The welded box in the middle of a heavy axle needs a plate to close its underside, where the axle's bending pulls lengthwise with about 310 kN. From the point where the axle's centre line crosses its rocking pin, the side plates have inner faces at 100 mm and lower edges 130 mm down, and thick round collars stand against the ends at 170 mm to either side, each with a 195 mm bore on the axle's centre line that opens into a wider tube with a wheel motor in it; a ram's foot swings inside, down to 85 mm, as the axle rocks 4 degrees either way. After assembly, an M16 set screw is fitted from below on the centre, and water must not stand in the box. The yearly need is 24.

As the tension side of the box, this plate must be joined over its full thickness at both ends. I laser cut it from S355, 340 x 200 x 25 mm, and bevel the ends at 45 degrees from the outer face, with a 2 mm root. The welder then reaches the whole joint from outside.

It sits with its top 95 mm below the axle's centre, which leaves 10 mm under the ram's foot. Its underside is then at 120 mm. The side plates stand 10 mm lower, and a fillet fits in that corner.

With the collars' 195 mm bore, the end joints miss their full thickness in the middle. The bore reaches 97.5 mm down, 2.5 mm below the plate's top, so over 44 mm of the width the top edge meets no steel, and water can run off the plate into the motor tubes. I therefore ask the collars' designer to bore them 180 mm before the box is made; their rims then stand 5 mm above the plate, and the motor's cable gland, which reaches 86 mm from the centre line, still passes.

One 40 mm hole in the middle passes the set screw and its key, and drains the box once the collars have the smaller bore, but only while the axle is level. Rocked 4 degrees, the plate's low end lies 150 mm x tan 4° = 10.5 mm below the hole's edge, and water runs over the collar's rim first. The plate therefore also has a 15 mm drain hole on its centre line, 130 mm to either side of the middle; from its edge to the collar the fall is 32.5 mm x tan 4° = 2.3 mm, less than the rim's 5 mm.

The 40 mm hole is also the weakest section, as the small ones leave 185 mm of the width: 310 kN / (160 x 25 mm) = 78 MPa on average.

CAD program (CadQuery, mm):

```python
"""Axle floor. The origin is the middle of its underside, 120 mm below the axle's centre; x runs along the axle and z up."""

from math import radians, tan
import cadquery as cq

ROOT_FACE = 2
SINGLE_BEVEL = 45  # where the bevelled edge meets a square one
AXLE_HALF = 170
AXLE_BOX = 260
CHEEK_T = 30
AXLE_PLATE_T = 25
DRAIN_D = 40
END_DRAIN_D, END_DRAIN_X = 15, 130  # they drain the low end when the axle is rocked
AXLE_INSIDE = AXLE_BOX - 2 * CHEEK_T

depth = AXLE_PLATE_T - ROOT_FACE
back = AXLE_HALF - depth * tan(radians(SINGLE_BEVEL))

result = (
    cq.Workplane("XZ")
    .polyline([
        (-back, 0),
        (back, 0),
        (AXLE_HALF, depth),
        (AXLE_HALF, AXLE_PLATE_T),
        (-AXLE_HALF, AXLE_PLATE_T),
        (-AXLE_HALF, depth),
    ])
    .close()
    .extrude(AXLE_INSIDE / 2, both=True)
    .faces(">Z")
    .workplane(origin=(0, 0, AXLE_PLATE_T))
    .hole(DRAIN_D)
    .faces(">Z")
    .workplane(origin=(0, 0, AXLE_PLATE_T))
    .pushPoints([(-END_DRAIN_X, 0), (END_DRAIN_X, 0)])
    .hole(END_DRAIN_D)
)
```
